Back shell of a toy robot's left arm, closing it over hand and drive. In mm: x from the robot's middle, height from the shoulder axis.

The seam with the front shell holds the axis and bends 34° forward from 25 down. That shell brings a spigot, 3.2 wide and 0.8 high, at (43.8, +0.5), and a 3.7 boss at (45.7, −45.2) that ends 3.3 behind the seam. Screws of 1.7 × 6, head 3.2, enter there from behind.

The shoulder turns fully in the torso: 17.8 chamber, x 30.6 to 33.55; lip, bore 13.4, to 35.15; 16 opening, to 37.3 at most. A 7.6 drive barrel ends at x 34.1; its wings, 9.8 fore-and-aft by 3, start at 32.3 and may pass torque only. The servo that carries it floats 0.1 each way in its frame.

The hand's plain 9.4 half stem enters 3.2 at the wrist: x 45.7, 17.5 ahead, 51 down, tilted 34°. Hand pull 50 N; 30,000 yearly.

This half has to close the arm and complete its bearing, so its root forms the rear of a spool: a 13.2 mm journal for the torso's lip and a 17.4 mm flange in the chamber. A pocket leaves the drive barrel 0.2 mm and grips only its wings. The arm can sink 0.1 mm before its journal rests on the lip, and the wings allow 0.05; the servo, which floats 0.1, follows for the rest, so the lip takes the pull.

Both screws enter here, so their heads are sunk. At the shoulder the head bears 2.3 mm behind the seam, and a socket round the hole takes the spigot. At the wrist a 5.5 mm boss meets the front shell's boss, with 1.4 mm of floor under the head, so the screw clamps solid material and cannot bend the skin.

The wrist is tilted against the mould's opening direction. Its bore therefore tapers, about 9.7 mm at the end and narrower inside, so that it comes off the core while still guiding the 9.4 mm stem.

ABS, injection moulded with 1.6 mm walls, less at the elbow band (1.15) and at the back of the wrist's mouth (about 1.1); the parting follows the bent seam.

CAD program (build123d, mm):

```python
"""Left rear arm. z is the height above the ground, with the shoulder axis at 116.5; +y is behind."""

import math
from bisect import bisect
from functools import cache
from itertools import accumulate
from build123d import *

REAR = 1
BEHIND = [0, 1, 0]
WALL = 1.6
DRAFT = math.tan(math.radians(0.7))  # ribs, bosses and flat ends
LEAN = math.tan(math.radians(2))  # skins at their seam
SMALL = (1.7, 6, 3.2, 3.5)
SPIGOT = 0.8
SEAT = 2.3
PLAY = 0.1  # a side, round what lies in a pocket
SHOULDER_Z = 116.5
ARM_X, WRIST_Y, WRIST_Z, BEND = 45.7, -17.5, 65.5, 34
ELBOW_Z = WRIST_Z - WRIST_Y / math.tan(math.radians(BEND))
ARM = [(58, 41.2, ARM_X, 50.2, 6, 6, 2.25), (65.5, 39, ARM_X, 52.4, 7.9, 8, 2.25), (72, 37.5, ARM_X, 53.9, 9.7, 9.8, 2.25), (78.5, 36.9, ARM_X, 54.5, 10.6, 10.2, 2.25),
       (84, 37.3, ARM_X, 54.1, 10, 9.8, 2.3), (87, 37.4, 45.6, 54, 9.4, 10.4, 2.45), (90.5, 36.6, 45.4, 54.8, 9.8, 10.4, 2.65), (95, 36.5, 45.2, 54.9, 9.9, 10, 2.7),
       (101, 36.9, 45.2, 54.4, 9.7, 9.6, 2.7), (108, 38, 45.3, 53.3, 8.8, 8.7, 2.6), (113, 39.6, 45.5, 51.8, 7.4, 7.4, 2.4)]
SHOULDER = [(0, (38.3, 0, 124.3), (40.2, 0, 126.3)), (28, (38.3, 3.7, 123.3), (40.1, 4.9, 124.8)), (56, (38.4, 6.5, 120.8), (40.1, 8.2, 121.3)),
            (88, (38.7, 7.8, 116), (40.6, 9.9, 116.8)), (124, (39.6, 7.2, 109.4), (43.1, 10, 113.4)), (148, (44.6, 7.5, 105.9), (47.2, 9.3, 111.8)),
            (162, (48.9, 5.3, 105.5), (51.3, 7.4, 111.1)), (172, (50.8, 2.7, 105.6), (54.4, 4.1, 110.9)), (180, (51.3, 0, 105.7), (55.4, 0, 110.9))]
PLATE_AT, PLATE_SIZE, PLATE_FULL, PLATE_CROWN = (41, 0, 112.5), (14.5, 10.2, 13.9), 2.25, (50.6, 0, 121.6)  # the dome: centre, half sizes, fullness, middle
ROOT_D, ROOT_END, CAP_SCREW = 15.6, 37, (43.8, 117)
ELBOW_LINES = ([(-12, 96.2), (-6, 92.9), (0, 91), (6, 92.4), (12, 95.4)], [(-16, 86.9), (-8, 87.4), (-2.6, 87.5), (2, 85.7), (12, 82)])
STEP = 0.45  # depth of the elbow band
ARM_SCREW_Z, ARM_SEAT = 71.3, 3.3
SPOOL_IN, SPOOL_FLANGE, SPOOL_LIP, SPOOL_BOSS_D, SPOOL_FLANGE_D, SPOOL_D = 30.7, (32.2, 33.45), 1.6, 11.6, 17.4, 13.2  # the root ends in a spool on the torso's lip
SPOOL_END = SPOOL_FLANGE[1] + SPOOL_LIP + 2 * PLAY
BARREL_D, WINGS, WINGS_X = 7.6, (9.8, 3), (32.3, 34.1)  # the shoulder horn
WRIST_D = 9.4


def even(rows, count):
    """Rows at even steps on smooth curves through the given ones."""
    steps = [math.dist(a, b) for a, b in zip(rows, rows[1:])]
    rates = [[(v - u) / h for u, v in zip(a, b)] for a, b, h in zip(rows, rows[1:], steps)]
    slopes = [[(p * k + q * h) / (h + k) for p, q in zip(a, b)] for a, b, h, k in zip(rates, rates[1:], steps, steps[1:])]
    slopes = [[2 * r - s for r, s in zip(rates[0], slopes[0])], *slopes, [2 * r - s for r, s in zip(rates[-1], slopes[-1])]]
    run, out = [0, *accumulate(steps)], []
    for i in range(count):
        s = run[-1] * i / (count - 1)
        k = min(bisect(run, s), len(steps)) - 1
        h, t = steps[k], (s - run[k]) / steps[k]
        out.append([(1 + 2 * t) * (1 - t) ** 2 * a + t * (1 - t) ** 2 * h * p + t * t * (3 - 2 * t) * b + t * t * (t - 1) * h * q
                    for a, b, p, q in zip(rows[k], rows[k + 1], slopes[k], slopes[k + 1])])
    return out


def oval(angle, full):
    """A point of the unit oval: full = 2 is a circle, 5 nearly a square."""
    c, s = math.cos(angle), math.sin(angle)
    r = (abs(c) ** full + abs(s) ** full) ** (-1 / full)
    return r * c, r * s


def arch(low, crest, high, depth, full, points):
    """Half a section from high over the crest to low. It leans in for draft and runs one point past the seam."""
    ovals = [oval(math.pi * k / 2 / points, full[k < points]) for k in range(-1, 2 * points + 2)]
    return [(crest + ((high - crest if c > 0 else crest - low) - LEAN * depth * s) * c, depth * s) for c, s in ovals]


def inward(grid, inset, along, closed):
    """The grid moved square to its surface; the two end sections stay plane, square to the axis `along`."""
    last, n = len(grid) - 1, len(grid[0])

    def normal(i, j):
        before, after = ((j - 1) % n, (j + 1) % n) if closed else (max(j - 1, 0), min(j + 1, n - 1))
        return (grid[min(i + 1, last)][j] - grid[max(i - 1, 0)][j]).cross(grid[i][after] - grid[i][before]).normalized()

    middle = grid[last // 2]
    way = math.copysign(1, normal(last // 2, n // 2).dot(sum(middle, Vector()) / n - middle[n // 2]))
    moved = [[p + normal(i, j) * (way * inset) for j, p in enumerate(row)] for i, row in enumerate(grid)]
    for i in (0, last):
        level = sum(p.dot(along) for p in moved[i]) / n
        moved[i] = [p + along * (level - p.dot(along)) for p in moved[i]]
    return moved


def lofted(grid, inset=0, along=(0, 0, 1), closed=False):
    """A solid through rows of points, `inset` under their surface."""
    grid = [[Vector(p) for p in row] for row in grid]
    wires = []
    for row in inward(grid, inset, Vector(along), closed) if inset else grid:
        curve = Edge.make_spline(row, periodic=closed, parameters=list(range(len(row) + closed)))
        wires.append(Wire([curve] if closed else [curve, Edge.make_line(row[-1], row[0])]))
    return Solid.make_loft(wires)


def arm_seam(z):
    """The y of the arm's seam: plumb above the elbow, bent forward below it."""
    return -math.tan(math.radians(BEND)) * (ELBOW_Z - z + math.hypot(ELBOW_Z - z, 1.5)) / 2


@cache
def arm_skin(side, inset=0):
    return lofted([[(x, arm_seam(r[0]) + side * d, r[0]) for x, d in arch(*r[1:4], r[4 + (side > 0)], (r[6], r[6]), 6)] for r in even(ARM, 26)], inset)


def on_plate(point, inset):
    """Where the line from the dome's centre through this point meets the dome."""
    way = Vector(point) - Vector(PLATE_AT)
    x, y, z = (abs(v) / (half - inset) for v, half in zip(way, PLATE_SIZE))
    return Vector(PLATE_AT) + way / (math.hypot(x, z) ** PLATE_FULL + y ** PLATE_FULL) ** (1 / PLATE_FULL)


@cache
def shoulder_skin(inset=0):
    """Root, flare and plate in one, creased at the plate's rim only."""
    r, start, crown, flares, domes = ROOT_D / 2 - inset, SPOOL_END + inset, Vector(PLATE_CROWN), [], []
    for angle, foot, rim in SHOULDER:
        a, b = (Vector(x, r * math.sin(math.radians(angle)), SHOULDER_Z + r * math.cos(math.radians(angle))) for x in (start, ROOT_END + inset / 2))
        foot = Vector(foot) + (Vector(PLATE_AT[0] + 3, 0, SHOULDER_Z) - Vector(foot)).normalized() * 1.2 * inset
        rim = on_plate(Vector(rim) + (crown - Vector(rim)).normalized() * 0.5 * inset, inset)
        blend = Edge.make_bezier(b, b + (0.7, 0, 0), foot, (foot + rim) / 2)
        flares.append([a, (a + b) / 2, *(blend.position_at(k / 6, PositionMode.PARAMETER) for k in range(7)), (foot + rim * 3) / 4, rim])
        domes.append([rim, *(on_plate(rim + (crown - rim) * k / 8.3, inset) for k in range(1, 9))])
    tip = Plane(domes[0][-1], z_dir=(domes[0][-1] - domes[-1][-1]).cross(Vector(BEHIND)))

    def ring(half):
        points = [*half, *(Vector(p.X, -p.Y, p.Z) for p in half[-2:0:-1])]
        return Wire([Edge.make_spline(points[4:] + points[:4], periodic=True, parameters=list(range(len(points) + 1)))])

    for dome in domes:
        dome[-1] -= tip.z_dir * (dome[-1] - tip.origin).dot(tip.z_dir)
    flare, plate = ([ring(half) for half in zip(*lines)] for lines in (flares, domes))
    return Solid(Shell([Face(flare[0]), *Shell.make_loft(flare).faces(), *Shell.make_loft(plate).faces(), Face(plate[-1])])).fix()


def block(x0, x1, y0, y1, z0, z1):
    return Solid.make_box(abs(x1 - x0), abs(y1 - y0), abs(z1 - z0), Plane((min(x0, x1), min(y0, y1), min(z0, z1))))


def cone(a, b, d, d_end=None):
    plane, length = Plane(a, z_dir=Vector(b) - Vector(a)), math.dist(a, b)
    return Solid.make_cone(d / 2, d_end / 2, length, plane) if d_end else Solid.make_cylinder(d / 2, length, plane)


def bore(x, z, y0, y1, d):
    return cone((x, y0, z), (x, y1, z), d)


def pin(x, z, y0, y1, d, draft=DRAFT):
    """A round boss or recess along y: d at y0, and wider by its draft toward y1."""
    return cone((x, y0, z), (x, y1, z), d, d + 2 * draft * abs(y1 - y0))


def between(a, b):
    """A solid between two outlines of straight sides."""
    return Solid.make_loft([Wire.make_polygon(a), Wire.make_polygon(b)], ruled=True)


def corners(u0, u1, v0, v1, grow):
    (u0, u1), (v0, v1) = sorted((u0, u1)), sorted((v0, v1))
    return [(u0 - grow, v0 - grow), (u1 + grow, v0 - grow), (u1 + grow, v1 + grow), (u0 - grow, v1 + grow)]


def rib(x0, x1, z0, z1, y0, y1, draft=DRAFT):
    """A rib or pocket along y: true size at y0, and wider by its draft toward y1."""
    return between(*[[(x, y, z) for x, z in corners(x0, x1, z0, z1, draft * abs(y - y0))] for y in (y0, y1)])


def turned(profile, origin=(0, 0, 0), axis=(0, 0, 1)):
    """A round solid from (radius, distance along the axis)."""
    plane = Plane(origin, z_dir=axis).rotated((0, 0, 0))
    outline = Wire.make_polygon([plane.from_local_coords((r * math.cos(1), r * math.sin(1), h)) for r, h in profile])
    return Solid.revolve(Face(outline), 360, Axis(origin, axis))


def prism(way, *curves):
    """A solid drawn along `way` from smooth curves through points, whose ends are joined by straight lines."""
    edges = [Edge.make_spline([Vector(p) for p in c]) for c in curves if len(c) > 1]
    edges += [Edge.make_line(a[-1], b[0]) for a, b in zip(curves, (*curves[1:], curves[0]))]
    return Solid.extrude(Face(Wire(edges)), Vector(way))


def across(*curves):
    """A prism right across the robot, from curves in the side view (y, z)."""
    return prism((160, 0, 0), *[[(-80, y, z) for y, z in c] for c in curves])


def pilot(places, y0, y1, screw):
    """Pilot holes from y0 down to y1, with draft."""
    return [pin(x, z, y1, y0, 0.8 * screw[0] - DRAFT * abs(y1 - y0)) for x, z in places]


def clearance(places, y0, y1, screw):
    return [bore(x, z, y0, y1, screw[0] + 0.3) for x, z in places]


def seam_bosses(places, side, screw):
    """Bosses that close a pair of shells: slim in front, wide enough for the head's recess behind."""
    return [pin(x, z, -side * 8, side * 36, screw[3] + 1.9 if side > 0 else 2.1 * screw[0]) for x, z in places]


def seam_holes(places, side, screw, spigots=True, seat=SEAT):
    if side < 0:
        return pilot(places, 2, seat - screw[1] - 1.2, screw)
    sockets = [cone((x, -0.5, z), (x, SPIGOT + 0.1, z), 1.9 * screw[0] + 0.15, 1.8 * screw[0] + 0.15) for x, z in places if spigots]
    return sockets + clearance(places, -1, seat + 1, screw) + [pin(x, z, seat, 40, screw[3] - 0.15) for x, z in places]


def take(*tools):
    """Cut these from the piece that is being built."""
    add(list(tools), mode=Mode.SUBTRACT)


def beyond_level(z, up, side, rise):
    """All above or below a flat end, which slopes away from the seam for draft."""
    return across([(-side * 10, z - 10 * rise)], [(side * 60, z + 60 * rise)], [(side * 60, z + up * 20)], [(-side * 10, z + up * 20)])


def wrist_place():
    return Pos(ARM_X, WRIST_Y, WRIST_Z) * Rot(-BEND, 0, 0)


def wrist_bore(side, grow=0):
    """The seat of the hand's stem; in the rear half it is tapered, to free it from the core."""
    d = WRIST_D + 2 * PLAY + 2 * grow
    return wrist_place() * (cone((0, 0, -32), (0, 0, 8), d + 1.26, d - 0.24) if side > 0 else cone((0, 0, -40), (0, 0, 8), d))


def arm_side(side, start=0):
    """All that lies on that side of the arm's seam."""
    levels = [50, 62, 74, 82, 86, 88.5, 90.5, 92.5, 95, 99, 107, 120, 135]
    seam = [(arm_seam(z) + side * start, z) for z in levels]
    return across(seam, [(side * 70, levels[-1])], [(side * 70, levels[0])])


def horn_seat(side, grow=0):
    """The room in the spool where the shoulder horn floats, driving the arm by its wings."""
    r, wall = BARREL_D / 2 + 0.2 + grow, WINGS_X[1] + 1.5
    return [turned([(0, SPOOL_IN - 0.6), (r, SPOOL_IN - 0.6), (r, wall - 0.2), (SPOOL_D / 2 - WALL + grow, wall + 0.8), (SPOOL_D / 2 - WALL + grow, ROOT_END + 1), (0, ROOT_END + 1)], (0, 0, SHOULDER_Z), (1, 0, 0)),
            rib(WINGS_X[0] - 0.25 - grow, WINGS_X[1] + 0.25 + grow, SHOULDER_Z - WINGS[1] / 2 - 0.05 - grow, SHOULDER_Z + WINGS[1] / 2 + 0.05 + grow, side * (WINGS[0] / 2 + 0.25 + grow), -side)]


def arm_shell(side, inside):
    """What both halves of the left arm share: spool, shoulder, elbow band and wrist."""
    boss, flange, journal = SPOOL_BOSS_D / 2, SPOOL_FLANGE_D / 2, SPOOL_D / 2
    with BuildPart() as room:
        add(arm_skin(side, WALL))
        take(beyond_level(WRIST_Z + 3.2, -1, side, DRAFT), wrist_place() * block(-15, 15, -15, 15, WALL, -15))
        add(shoulder_skin(WALL))
        take(*seam_bosses([CAP_SCREW], side, SMALL), *inside)
    with BuildPart() as shell:
        add(arm_skin(side))
        take(wrist_place() * block(-15, 15, -15, 15, 0, -15))
        take(across(ELBOW_LINES[0], ELBOW_LINES[1][::-1]) - arm_skin(side, STEP))
        add(shoulder_skin())
        add(turned([(0, SPOOL_IN), (boss - 0.3, SPOOL_IN), (boss, SPOOL_IN + 0.3), (boss, SPOOL_FLANGE[0] - 0.03), (flange, SPOOL_FLANGE[0]), (flange, SPOOL_FLANGE[1] - 0.03),
                    (journal, SPOOL_FLANGE[1]), (journal, SPOOL_END + 1), (0, SPOOL_END + 1)], (0, 0, SHOULDER_Z), (1, 0, 0)))
        take(arm_side(-side))
        take(room.part)
        take(wrist_bore(side))
        for cut in horn_seat(side):
            take(cut)
    return shell.part


@cache
def make_left_rear_arm():
    seat = arm_seam(ARM_SCREW_Z) + ARM_SEAT
    with BuildPart() as arm:
        add(arm_shell(REAR, [pin(ARM_X, ARM_SCREW_Z, seat + 1, 15, SMALL[3] + 2.1)]))
        add(pin(ARM_X, ARM_SCREW_Z, seat, seat + 3.6, SMALL[3] + 2))
        take(pin(ARM_X, ARM_SCREW_Z, seat + 1.4, 15, SMALL[3] - 0.1), *clearance([(ARM_X, ARM_SCREW_Z)], seat - 1, seat + 2, SMALL))
        take(*seam_holes([CAP_SCREW], REAR, SMALL))
    return arm.part


result = make_left_rear_arm()
```
